The front cover of a concrete screed robot keeps rain and slurry off two batteries. This is its top and front; two flat side cheeks are welded to it, with inner faces 421 mm apart.

Datum: y forward from the cover's rear edge, z up from the top of the rear support, x from the middle.

- Rear support at z 0, with M6 threads at x ±100, y 35.
- Front support at z 82.5, with M6 threads at x ±45, y 458.
- Lifting eyes on 46 mm round bosses rise through it at x ±100, y 458. The cover must lift off over them.
- Batteries and leads reach z 55 from y 273 to 643. The two batteries are sealed to IP67 and stand 70 mm apart, with the gap centred on y 458. The body drains downward.
- The nose panel's face stands at y 718 and its top edge at z -4. Switches on it reach up to z -98.
- A lamp and an antenna, each for a 22 mm panel hole, at x -100, y 589 and x 80, y 518.
- 100 a year.

One folded sheet can follow both supports and shed water over the front without a seam. I use 1.5 mm DC01, laser cut and bent on the brake with 3 mm inside radii, then painted with its cheeks.

The sheet lies flat on the rear support, climbs to the front one, runs level over the batteries, and slopes down to an upright front edge. The level part leaves 27 mm above the leads. The front edge hangs 20 mm ahead of the nose panel and ends at z -70. It overlaps the panel's top by 66 mm, so rain drips outside, and it stays 28 mm above the switches.

The supports belong to a welded frame, so the holes are generous: 7.5 mm for the M6 screws, and 50 mm over the 46 mm bosses. That leaves a 2 mm ring open round each boss. Rain that enters there drips into the gap between the batteries, which are sealed themselves, and drains out below. The lamp and antenna get 22.5 mm holes in the level part, where their seals lie flat.

CAD program (CadQuery, mm):

```python
"""Cover top, in the robot's coordinates: the brief's datum lies at y 557, z 818."""

import cadquery as cq

SIDES = (-1, 1)  # left, right
ROOF_Z = 818
COVER_T = 1.5
BAND_Z = 748
LID_Y = (-200, 555)
LID_TOP = ROOF_Z + COVER_T
COVER_X, HUMP_Z, HUMP_Y, COVER_NOSE, SEAM = 212, 902, (735, 838, 1234), (1297, 815), 2
COVER_LINE = [(LID_Y[1] + SEAM, LID_TOP), (HUMP_Y[0], LID_TOP), (HUMP_Y[1], HUMP_Z), (HUMP_Y[2], HUMP_Z), COVER_NOSE, (COVER_NOSE[0], BAND_Z)]
FRONT_EYE_X = 100
FRONT_EYE_Y = 1015
LAMP_AT = (-100, 1146)
ANTENNA_AT = (80, 1075)
DEVICE_HOLE = 22.5
GUTTER_SCREW = (100, 592)
HUMP_SCREW_X = 45
PANEL_HOLE, EYE_HOLE = 7.5, 50  # wide, for the tolerance of the welded frame; the covers lift off over the eyes


def folded(line, thickness, radius, half_width):
    """Sheet that lies to the left of a line (y, z) and is bent at its corners to an inside radius."""
    ways = [(cq.Vector(*b) - cq.Vector(*a)).normalized() for a, b in zip(line, line[1:])]
    far, bends = [], []
    for point, before, after in zip(line, ways[:1] + ways, ways + ways[-1:]):
        mitre = cq.Vector(-before.y - after.y, before.x + after.x) * (thickness / (1 + before.dot(after)))
        far.append((point[0] + mitre.x, point[1] + mitre.y))
        turn = before.cross(after).z
        if abs(turn) > 1e-9:
            inner, outer = (far[-1], point) if turn > 0 else (point, far[-1])
            bends += [(inner, radius), (outer, radius + thickness)]

    sheet = cq.Workplane("YZ").polyline(line + far[::-1]).close().extrude(half_width, both=True)
    for (y, z), r in bends:
        sheet = sheet.edges("|X").edges(cq.selectors.NearestToPointSelector((0, y, z))).fillet(r)
    return sheet


top = (
    folded(COVER_LINE[::-1], COVER_T, 2 * COVER_T, COVER_X - COVER_T)
    .copyWorkplane(cq.Workplane("XY", origin=(0, 0, HUMP_Z)))
    .pushPoints([(s * FRONT_EYE_X, FRONT_EYE_Y) for s in SIDES])
    .hole(EYE_HOLE)
    .pushPoints([LAMP_AT, ANTENNA_AT])
    .hole(DEVICE_HOLE)
    .pushPoints([(s * x, y) for s in SIDES for x, y in (GUTTER_SCREW, (HUMP_SCREW_X, FRONT_EYE_Y))])
    .hole(PANEL_HOLE)
)

result = top
```
